This shaft carries a motor's rotor, its cooling fan and, overhung at the front, a pump wheel. Measure from the motor's front mounting face.

Ahead of the face: a seal sleeve, 34.88 mm bore, from 21 to 77 mm; the wheel's hub, 31.75 mm bore, from 77 to 140 mm. A 1/2-13 screw and a washer with a 5.5 mm long spigot in the bore clamp the hub back against the sleeve.

Behind it: a 45 x 25 mm ball bearing from 12 to 37 mm, which fixes the shaft endways; the rotor core, 63 mm bore, from 169 to 369 mm; a second such bearing from 473 to 498 mm, floating in its housing; the fan, 31.9 mm bore, from 557 to 589 mm.

Keys are 6.35 mm square: 50.8 mm long for wheel and core, 25.4 mm for the fan. Torque is 82 N m at 3,500 rpm. Up to 1,400 N pushes sideways on the wheel, 140 mm ahead of the face. The air is damp. We need 500 a year.

The largest diameter, 69 mm, lies between the front bearing and the rotor core, and the steps fall from there toward both ends. Every piece can slide on from its own end, and each but the wheel's hub stops at a shoulder.

Bending is worst at the sleeve's shoulder, 119 mm from the load: 1,400 x 119 / (π x 34.92³/32) = 40 MPa. Plain C45 steel carries that. It is turned, its seats are ground between centres, and it is phosphated against rust. The wheel's end has its centre in the mouth of its tapped hole. The fan's end has a 60° centre, 8.5 mm wide over a 4 mm pilot hole, since a plain face would give the grinder's second centre nothing to run in.

The core's seat is 63.06 mm, for a shrink fit that the key only backs up. Both bearing seats are 45.01 mm. The front one lies between a 54 mm shoulder and a circlip groove, which locks it; the rear one has no groove.

The sleeve's seat starts 0.65 mm behind the sleeve's front end, so the hub bears on the sleeve and not on the shaft. The shaft stops 6.65 mm inside the hub, clear of the washer's spigot, so the screw really clamps. Its thread is tapped 26 mm deep.

The part in CadQuery (millimetres):

```python
"""Shaft. Z runs toward the fan from the front end of the wheel's hub; the motor's mounting face is at Z = 140."""

from math import radians, tan
import cadquery as cq

DRILL_POINT = 140
LEAD_IN = 1
UNC_1_2 = dict(d=12.7, drill=10.8)
HUB_Y = 63
KEY, KEY_SUNK, KEY_L, FAN_KEY_L = 6.35, 3.5, 50.8, 25.4  # ASME B17.1 for a 1 1/4 in shaft
SEAL_D = 44.45
SEAT_D, SEAT_L, SLEEVE_SEAT_D, SLEEVE_L, SHAFT_OUT = 31.75, 57, 34.92, 56, 133.35  # diameters and projection of a NEMA JM shaft
SLEEVE_Y = HUB_Y + SLEEVE_L
MOTOR_Y = 140
SHIELD_L = 69
FRAME_L = 400
FRAME_Y = MOTOR_Y + SHIELD_L
REAR_Y = FRAME_Y + FRAME_L
STATOR_AT = 100
STACK = 200
ROTOR_BORE = 63
ROTOR_TIGHT = 0.06
STACK_Y = FRAME_Y + STATOR_AT
COWL_Y = 568
COWL_T = 5
COWL = [(0, 190, 198), (74, 187, 193), (105, 171, 175), (150, 145, 147), (181, 136, 136)]  # place, half width, half height
BEARING_BORE = 45
BEARING_D = 100
BEARING_W = 25
SHIELD_T = 12
REAR_BEARING_AT = 4
FRONT_BEARING_Y, REAR_BEARING_Y = MOTOR_Y + SHIELD_T, REAR_Y + REAR_BEARING_AT
FAN_L = 32
FAN_SEAT_D = 32
FAN_GAP = 15
FAN_Y = COWL_Y + COWL[-1][0] - COWL_T - FAN_GAP - FAN_L
BEARING_CLIP, FAN_CLIP = (42.5, 52, 1.75), (30.3, 38, 1.5)  # DIN 471: groove, outside, thickness
SHAFT_END_Y = MOTOR_Y - SHAFT_OUT
SHAFT = [(SEAT_D - 0.02, SHAFT_END_Y + SEAT_L), (SLEEVE_SEAT_D, SLEEVE_Y), (SEAL_D, FRONT_BEARING_Y - 5),  # diameter, end;
         (BEARING_BORE + 0.01, FRONT_BEARING_Y + BEARING_W), (54, FRONT_BEARING_Y + BEARING_W + 3), (ROTOR_BORE + 6, STACK_Y),
         (ROTOR_BORE + ROTOR_TIGHT, STACK_Y + STACK), (54, REAR_BEARING_Y), (BEARING_BORE + 0.01, REAR_BEARING_Y + BEARING_W + 1),
         (SEAL_D, FAN_Y), (FAN_SEAT_D, FAN_Y + FAN_L + 6)]
GROOVES = [(BEARING_CLIP[0], FRONT_BEARING_Y - 1.85, 1.85), (FAN_CLIP[0], FAN_Y + FAN_L + 0.2, 1.6)]
KEYSEATS = [(SEAT_D, SHAFT_END_Y + SEAT_L / 2, KEY_L), (FAN_SEAT_D, FAN_Y + FAN_L / 2, FAN_KEY_L),
            (ROTOR_BORE, STACK_Y + STACK / 2, KEY_L)]  # the rotor core's key only backs up its shrink fit
SHAFT_END_HOLE, CENTRE_D = (UNC_1_2, 26, 30), 15
FAN_CENTRE = (8.5, 4, 7.4)  # for grinding: width, pilot hole's diameter, depth


def tapped(thread, tap_depth, drill_depth):
    """The room of a tapped hole with its centre, from the shaft's end up."""
    major, minor = thread["d"] / 2, thread["drill"] / 2
    tip = drill_depth + minor / tan(radians(DRILL_POINT / 2))
    centre_depth = (CENTRE_D / 2 - major) / tan(radians(30))
    return (
        cq.Workplane("XZ", origin=(0, 0, SHAFT_END_Y))
        .polyline([(0, 0), (CENTRE_D / 2, 0), (major, centre_depth), (major, tap_depth),
                   (minor, tap_depth), (minor, drill_depth), (0, tip)])
        .close()
        .revolve(360, (0, 0, 0), (0, 1, 0))
    )


def fan_end_centre(width, pilot_d, depth):
    """The room of a 60 degree centre and its pilot hole, from the fan's end down."""
    end, mouth, pilot = SHAFT[-1][1], width / 2, pilot_d / 2
    cone_end = end - (mouth - pilot) / tan(radians(30))
    tip = end - depth - pilot / tan(radians(DRILL_POINT / 2))
    return (
        cq.Workplane("XZ")
        .polyline([(0, end), (mouth, end), (pilot, cone_end), (pilot, end - depth), (0, tip)])
        .close()
        .revolve(360, (0, 0, 0), (0, 1, 0))
    )


def shaft_profile():
    """Radius and station of each corner, with a lead-in at every step."""
    corners, steps = [], [(0, SHAFT_END_Y), *SHAFT, (0, 0)]
    for (before, y), (after, _) in zip(steps, steps[1:]):
        a, b = before / 2, after / 2
        edge = min(LEAD_IN, abs(b - a))
        step = [(a, y), (b - edge, y), (b, y + LEAD_IN)] if b > a else [(a, y - LEAD_IN), (a - edge, y), (b, y)]
        corners += step if abs(b - a) > 1.5 * LEAD_IN else step[::2]
    return corners


shaft = cq.Workplane("XZ").polyline(shaft_profile()).close().revolve(360, (0, 0, 0), (0, 1, 0))

for diameter, y, width in GROOVES:
    shaft = shaft.cut(
        cq.Workplane("XY", origin=(0, 0, y)).circle(BEARING_D / 2).circle(diameter / 2).extrude(width)
    )

for seat, y, length in KEYSEATS:
    shaft = shaft.cut(
        cq.Workplane("YZ", origin=(seat / 2 - KEY_SUNK, 0, y)).slot2D(length, KEY, 90).extrude(KEY)
    )

result = shaft.cut(tapped(*SHAFT_END_HOLE)).cut(fan_end_centre(*FAN_CENTRE))
```
